Open tray for four AA cells in series, on top of a pupil-built robot car. Origin: middle of the tray's underside; x along the cells, to the rear.

1. Cells: up to 14.5 × 50.5 mm, side by side, alternating. They go in and out by finger and stay in when the car is upside down.
2. Contacts: wire springs linking neighbouring cells at 15.5 mm pitch. Each presses with about 8 N and needs 3.2 mm when compressed. Eyelets with a 3 mm shank and 1.8 mm grip fix them to the end walls on the cells' axes.
3. Two leads, 1.3 mm thick, leave at the front right corner. Inside, each ends in a ring lug of 0.3 mm sheet, under the front eyelet of an outer cell.
4. Deck: flat, with M3 screw slots at x = 0 that reach y = ±14 to ±24.
5. Room: a switch ends at x = −32.8; screw heads begin at x = 29.5.
6. No soldering heat near the tray.
7. 50,000 a year.

Holding cells upside down yet releasing them by finger calls for walls that spring, so the tray is moulded in polypropylene. It measures about 64 × 58 × 15.5 mm and fits between switch and screw heads.

The side walls curl 35° over the outer cells and leave 13.4 mm open for a 14.5 mm cell. Notches and slits part each wall into two springy lips and let a finger in. The inner cells have no side wall, so a small catch on the end wall stands over each one's plus pip. The hold is to be tested.

Four springs push the end walls apart with 32 N. Three dividers and both side walls tie them together. The dividers are low in the middle for access, and arches under them pass one lead along the front wall.

Seats outside the eyelet holes give every eyelet the same 1.8 mm grip. The M3 screws are countersunk in the floor under the outer cells, at y = ±23.25. Openings in the floor let mould blades form the undersides of lips and catches.

Each trough's floor has a + and a −, 5 mm high and sunk 0.3 mm, at x = ±12: the plus lies in front at y = 23.25 and −7.75, and at the rear at y = 7.75 and −23.25. Without them only the springs, which stand at the minus ends, tell a pupil which way round a cell goes, and an outer cell fits and makes contact backwards too: it is then charged by the other three and can leak or burst. The marks lie clear of the springs, which with no cell in reach to within 17.5 mm of the tray's middle and would cover a − at x = ±18. They only warn: an outer cell can still be put in backwards.

The part in build123d (millimetres):

```python
"""Cell holder."""

from math import cos, radians, sin, tan
from build123d import *

UP = (Align.CENTER, Align.CENTER, Align.MIN)
DOWN = (Align.CENTER, Align.CENTER, Align.MAX)
SIDES = (-1, 1)
DRAFT = 1
FINE_DRAFT = 0.6
M3_HOLE = 3.2
COUNTERSINK_D = 6.3
RUN = 0.2
SLIP = 0.1
HOLDER_L = 58
HOLDER_H = 15.5
HOLDER_CORNER_R = 6
CELL_D, CELL_PITCH, TROUGH_R = 14.5, 15.5, 4
HOLDER_FLOOR, END_WALL, SIDE_WALL = 1.8, 1.6, 1.2
DIVIDER_H, DIVIDER_LOW_L, DIVIDER_END_H, DIVIDER_END_L, DIVIDER_KNEE_R = 8.8, 28, 12.5, 8, 6
CELL_LIP_WRAP = 35  # degrees that the side walls curl over the outer cells: they leave 13.4 open, and spring aside
NOTCH_L, NOTCH_FLARE, NOTCH_Z, SLIT_W = 16, 15, 7.5, 1.8
CATCH_FROM, CATCH_W, CATCH_REACH, CATCH_Z, CATCH_LAND = 0.4, 2.6, 1.7, 12, 0.5  # it stands 0.6 over an inner cell's plus pip, 5.5 across at most
LEAD_WAY, LEAD_ARCH_W, LEAD_ARCH_Z = 1.8, 3, 4  # the black lead runs along the front wall's foot, under the dividers that tie this wall
LEAD_HOLE_D, RED_HOLE_Z, BLACK_HOLE_Z = 1.4, 5, 2.7
END_SLOT_W, END_SLOT_H, END_SLOT_AT = 1.2, 5.5, (1.3, 7)
SMALL_HOLE_D, SMALL_HOLE_Y, SMALL_HOLE_PITCH = 1.5, 18.7, 8
MARK_X, MARK_L, MARK_W, MARK_DEPTH = 12, 5, 1, 0.3  # in sight between the screws and the unloaded springs, which reach in to x = 17.5
EYELET_D = 3
EYELET_GRIP = 1.8
EYELET_SEAT_D = 6
WIRE_D = 0.6
LUG_SHEET = 0.3
HOLDER_W = 3 * CELL_PITCH + CELL_D + RUN + 2 * SIDE_WALL
CELL_Z = HOLDER_FLOOR + CELL_D / 2
CELL_Y = [(1.5 - k) * CELL_PITCH for k in range(4)]
BAY_END = HOLDER_L / 2 - END_WALL
CLAMPED = {(1, 1): WIRE_D, (-1, 2): WIRE_D, (1, 3): WIRE_D, (-1, 3): WIRE_D + LUG_SHEET, (-1, 0): LUG_SHEET}


def polar(radius, angle):
    return radius * cos(radians(angle)), radius * sin(radians(angle))


def slope(angle):
    return tan(radians(angle))


def section(points, radii=0):
    """A closed outline in the XZ plane; radii rounds its corners, one for each point."""
    with BuildSketch(Plane.XZ) as outline:
        with BuildLine():
            Polyline(*points, close=True)
        make_face()
        for point, radius in zip(points, radii or ()):
            if radius:
                fillet(outline.vertices().sort_by_distance((*point, 0))[0], radius)
    return outline.sketch


def end_wall_x(z):
    """The end walls' inner faces lean out by the draft."""
    return BAY_END + (z - CELL_Z) * slope(FINE_DRAFT)


def troughs(radius):
    """The four bays in section, open above the dividers; the side walls end level with the cells' axes."""
    with BuildSketch(Plane.YZ) as bays:
        for y in CELL_Y:
            low, high = ((CELL_D + RUN) / 2 + (z - CELL_Z) * slope(FINE_DRAFT) for z in (HOLDER_FLOOR, HOLDER_H))
            add(Plane.XZ.to_local_coords(section([(y - low, HOLDER_FLOOR), (y + low, HOLDER_FLOOR), (y + high, HOLDER_H), (y - high, HOLDER_H)], [radius, radius, 0, 0])))
        with Locations((0, DIVIDER_END_H)):
            Rectangle(2 * HOLDER_W, HOLDER_H, align=UP[1:])
        with Locations(*[(s * (CELL_Y[0] + CELL_D / 2), CELL_Z) for s in SIDES]):
            Rectangle(CELL_D, HOLDER_H, align=UP[1:])
    return bays.sketch


def cell_lips():
    """The side walls' upper parts, which curl over the outer cells."""
    inner, outer = (CELL_D + RUN) / 2, HOLDER_W / 2 + (HOLDER_H - CELL_Z) * slope(FINE_DRAFT) - CELL_Y[0]
    with BuildPart() as lips:
        with BuildSketch(Plane.YZ):
            with Locations((CELL_Y[0], CELL_Z)):
                Circle(outer)
                Circle(inner, mode=Mode.SUBTRACT)
                Polygon((0, 0), (CELL_D, 0), polar(CELL_D, CELL_LIP_WRAP), align=None, mode=Mode.INTERSECT)
        extrude(amount=BAY_END - SLIT_W / 2, both=True)
        mirror(about=Plane.XZ)
    return lips.part


CATCHES = {1: CELL_Y[1] - CATCH_FROM - CATCH_W / 2, -1: CELL_Y[2] - CATCH_FROM - CATCH_W / 2}  # end wall: y


def catches():
    """A ramp over the plus end of each inner cell, beside the link's wire: the pip slides down it and springs in under it"""
    nose, back = BAY_END - CATCH_REACH, BAY_END + END_WALL / 2
    ramp = [(nose, CATCH_Z), (back, CATCH_Z), (back, HOLDER_H), (BAY_END + END_WALL / 4, HOLDER_H), (nose, CATCH_Z + CATCH_LAND)]
    with BuildPart() as ramps:
        for end, y in CATCHES.items():
            with BuildPart():
                with BuildSketch(Plane.XY.offset(CATCH_Z)), Locations((end * BAY_END, y)):
                    Rectangle(END_WALL + 2 * CATCH_REACH, CATCH_W)
                extrude(amount=HOLDER_H - CATCH_Z, taper=FINE_DRAFT)
                extrude(section([(end * x, z) for x, z in ramp]), HOLDER_W, both=True, mode=Mode.INTERSECT)
    return ramps.part


def lip_shadows():
    """The room under the four lips, level with the cells' axes."""
    inner, start, end = (CELL_D + RUN) / 2, NOTCH_L / 2, BAY_END - SLIT_W
    overhang = inner - polar(inner, CELL_LIP_WRAP)[0] + RUN
    with BuildSketch(Plane.XY.offset(CELL_Z)) as outline:
        with GridLocations(start + end, 2 * (CELL_Y[0] + inner) - overhang, 2, 2):
            Rectangle(end - start, overhang)
    return outline.sketch


def floor_cores():
    """Openings up through the floor, which form the undersides of lips and catches and the arches in the dividers"""
    with BuildPart() as cores:
        extrude(lip_shadows(), -CELL_Z, taper=-FINE_DRAFT)
        with BuildSketch(Plane.XY.offset(CATCH_Z)):
            with Locations(*[(end * (end_wall_x(CATCH_Z) - (CATCH_REACH + SLIP) / 2), y) for end, y in CATCHES.items()]):
                Rectangle(CATCH_REACH + SLIP, CATCH_W + SLIP)
        extrude(amount=-CATCH_Z, taper=-FINE_DRAFT)
        with BuildSketch(Plane.XY.offset(LEAD_ARCH_Z)):
            with Locations((-end_wall_x(LEAD_ARCH_Z), 0)), GridLocations(0, CELL_PITCH, 1, len(CELL_Y) - 1):
                Rectangle(LEAD_WAY, LEAD_ARCH_W, align=(Align.MIN, Align.CENTER))
        extrude(amount=-LEAD_ARCH_Z, taper=-FINE_DRAFT)
    return cores.part


def end_openings(end):
    """What pierces the front (-1) or rear (1) wall: the eyelets' holes, with seats that give all of them one grip, and in front a slot and two small holes."""
    depth = END_WALL + RUN
    with BuildPart() as holes:
        for cell, y in enumerate(CELL_Y):
            with Locations(Plane((end * HOLDER_L / 2, y, CELL_Z), z_dir=(-end, 0, 0))):
                Cylinder((EYELET_D + RUN) / 2, depth, align=UP)
                Cylinder(EYELET_SEAT_D / 2, END_WALL + CLAMPED.get((end, cell), WIRE_D) - EYELET_GRIP, align=UP)
        if end < 0:
            with BuildSketch(Plane.YZ.offset(-HOLDER_L / 2)):
                with Locations(END_SLOT_AT):
                    Rectangle(END_SLOT_W, END_SLOT_H)
                with Locations((SMALL_HOLE_Y, CELL_Z)), GridLocations(0, SMALL_HOLE_PITCH, 1, 2):
                    Circle(SMALL_HOLE_D / 2)
            extrude(amount=depth)
    return holes.part


def lead_holes():
    """A close hole for each lead in the right wall"""
    with BuildPart() as holes:
        with BuildSketch(Plane.XZ.offset(-HOLDER_W / 2)):
            with Locations(*[(LEAD_WAY / 2 - BAY_END, z) for z in (RED_HOLE_Z, BLACK_HOLE_Z)]):
                Circle(LEAD_HOLE_D / 2)
        extrude(amount=SIDE_WALL + RUN, both=True)
    return holes.part


def polarity_marks():
    """A plus and a minus sunk in each trough's floor; the first cell's plus lies in front, and the cells alternate."""
    with BuildPart() as marks:
        with BuildSketch(Plane.XY.offset(HOLDER_FLOOR)):
            for cell, y in enumerate(CELL_Y):
                plus = (-MARK_X, MARK_X)[cell % 2]
                with Locations((plus, y), (-plus, y)):
                    Rectangle(MARK_W, MARK_L)
                with Locations((plus, y)):
                    Rectangle(MARK_L, MARK_W)
        extrude(amount=MARK_DEPTH, both=True)
    return marks.part


foot, top = end_wall_x(0), end_wall_x(2 * HOLDER_H)
with BuildPart() as tray:
    with BuildSketch(Plane.YZ) as end:
        Trapezoid(HOLDER_W + 2 * HOLDER_H * slope(FINE_DRAFT), HOLDER_H, 90 - FINE_DRAFT, align=UP[1:])
        fillet(end.vertices().group_by(Axis.Y)[-1], HOLDER_CORNER_R)
    extrude(amount=HOLDER_L / 2, both=True)
    # Four troughs between the end walls
    with BuildPart(mode=Mode.SUBTRACT):
        extrude(troughs(TROUGH_R), HOLDER_L, both=True)
        extrude(section([(-foot, 0), (foot, 0), (top, 2 * HOLDER_H), (-top, 2 * HOLDER_H)]), 2 * HOLDER_W, both=True, mode=Mode.INTERSECT)
    # The dividers are low between their ends
    low, high = DIVIDER_LOW_L / 2, BAY_END - DIVIDER_END_L
    extrude(section([(-low, DIVIDER_H), (low, DIVIDER_H), (high, DIVIDER_END_H), (-high, DIVIDER_END_H)], [DIVIDER_KNEE_R, DIVIDER_KNEE_R, 0, 0]),
            CELL_Y[0], both=True, mode=Mode.SUBTRACT)
    # At the front wall the troughs are square, for lugs and leads
    with BuildPart(mode=Mode.SUBTRACT):
        extrude(troughs(0), -HOLDER_L)
        extrude(section([(-foot, 0), (LEAD_WAY - foot, 0), (LEAD_WAY + top - 2 * foot, 2 * HOLDER_H), (-top, 2 * HOLDER_H)]), 2 * HOLDER_W, both=True, mode=Mode.INTERSECT)
    # A finger notch and two slits part each side wall into two springy lips
    add(cell_lips())
    rise, root = HOLDER_H - NOTCH_Z, end_wall_x(NOTCH_Z)
    with BuildSketch(Plane.XZ.offset(-CELL_Y[0])) as gaps:
        with Locations((0, NOTCH_Z)):
            Trapezoid(NOTCH_L + 2 * rise * slope(NOTCH_FLARE), rise, 90 - NOTCH_FLARE, rotation=180, align=DOWN[1:])
        fillet(gaps.vertices().group_by(Axis.Y)[0], SLIT_W)
        for s in SIDES:
            slit = [(s * (root - SLIT_W), NOTCH_Z), (s * root, NOTCH_Z), (s * end_wall_x(HOLDER_H), HOLDER_H), (s * (root - SLIT_W - rise * slope(2 * DRAFT)), HOLDER_H)]
            Polygon(*slit[::s], align=None)
    right = extrude(amount=-CELL_D, mode=Mode.SUBTRACT)
    mirror(right, Plane.XZ, mode=Mode.SUBTRACT)
    add(catches())
    add([floor_cores(), lead_holes(), polarity_marks(), *map(end_openings, SIDES)], mode=Mode.SUBTRACT)
    with Locations(*[(0, y, HOLDER_FLOOR) for y in (CELL_Y[0], CELL_Y[3])]):
        CounterSinkHole(M3_HOLE / 2, COUNTERSINK_D / 2, HOLDER_FLOOR, 90)

result = tray.part
```
